- Fills a hollow rail where a drive is bolted to it.
- The rail is flat-oval aluminium tube, 30 × 15 with a 2 mm wall, so 26 × 11 inside. Datum: the middle of the joint; z along the rail, y toward the drive.
- Two M6 screws cross the rail along y at z = ±6.5. Their 11 mm washers enter through an 11.5 mm wide slot in the far wall and bear on this part.
- Each screw pulls with 10 kN.
- Two 4 mm dowels come through the near wall at x = ±5.5 and reach 3 mm into the hollow.
- It goes in from the rail's open end.
- 100 a year, out of sight.

With their heads on the far wall, the screws would pull the tube's 2 mm walls together across an 11 mm gap. A solid block between washers and near wall takes that pressure instead.

Under each washer, 10 kN bears on about 61 mm², or 164 MPa. 6061-T6 carries that and is the rail's own kind of metal. Flat bar is milled to height and rounded along its edges, then sawn into blocks and drilled.

At 10.5 mm high it slides into the 11 mm hollow and lies against the near wall. It is 20 mm wide, too wide to come out through the 11.5 mm slot, and its 4 mm corner radii clear the tube's round sides. The length of 28 mm covers both washers with 2 mm to spare at each end.

The screws have 6.6 mm clearance holes. The dowel holes are 4.1 mm wide and 5 deep, slightly loose, so that the rail's wall locates the drive.

The part in build123d (millimetres):

```python
"""Rail core. The origin is the block's middle, which lies 0.25 mm from the rail's middle toward the drive (+y)."""

from build123d import *

Y = Vector(0, 1, 0)
Z = Vector(0, 0, 1)
UP = (Align.CENTER, Align.CENTER, Align.MIN)
CUT = Mode.SUBTRACT
SIDES = (-1, 1)
CLEAR = {3: 3.4, 4: 4.5, 5: 5.5, 6: 6.6, 8: 9, 10: 11}
POST_SCREW = 6.5
POST_PIN = 5.5
POST_PIN_HALF = 5


def facing(point, way=Z, x=None):
    return Plane(Vector(point), x_dir=x, z_dir=way).location


def drill(points, way, d, depth, mouth=0):
    """Holes from points along way; mouth is the diameter of a 90 degree countersink."""
    with Locations(*[facing(p, way) for p in points]):
        Cylinder(d / 2, depth, align=UP, mode=CUT)
        if mouth:
            Cone(mouth / 2, d / 2, (mouth - d) / 2, align=UP, mode=CUT)


def rounded(w, h, r, plane=Plane.XY):
    with BuildSketch(plane) as sketch:
        RectangleRounded(w, h, r)
    return sketch.sketch


RAIL_CORE, RAIL_CORE_R = (20, 10.5, 28), 4

with BuildPart() as part:
    extrude(rounded(*RAIL_CORE[:2], RAIL_CORE_R), RAIL_CORE[2] / 2, both=True)
    drill([(s * POST_PIN, RAIL_CORE[1] / 2, 0) for s in SIDES], -Y, 4.1, POST_PIN_HALF)
    drill([(0, -6, s * POST_SCREW) for s in SIDES], Y, CLEAR[6], 12)

result = part.part
```
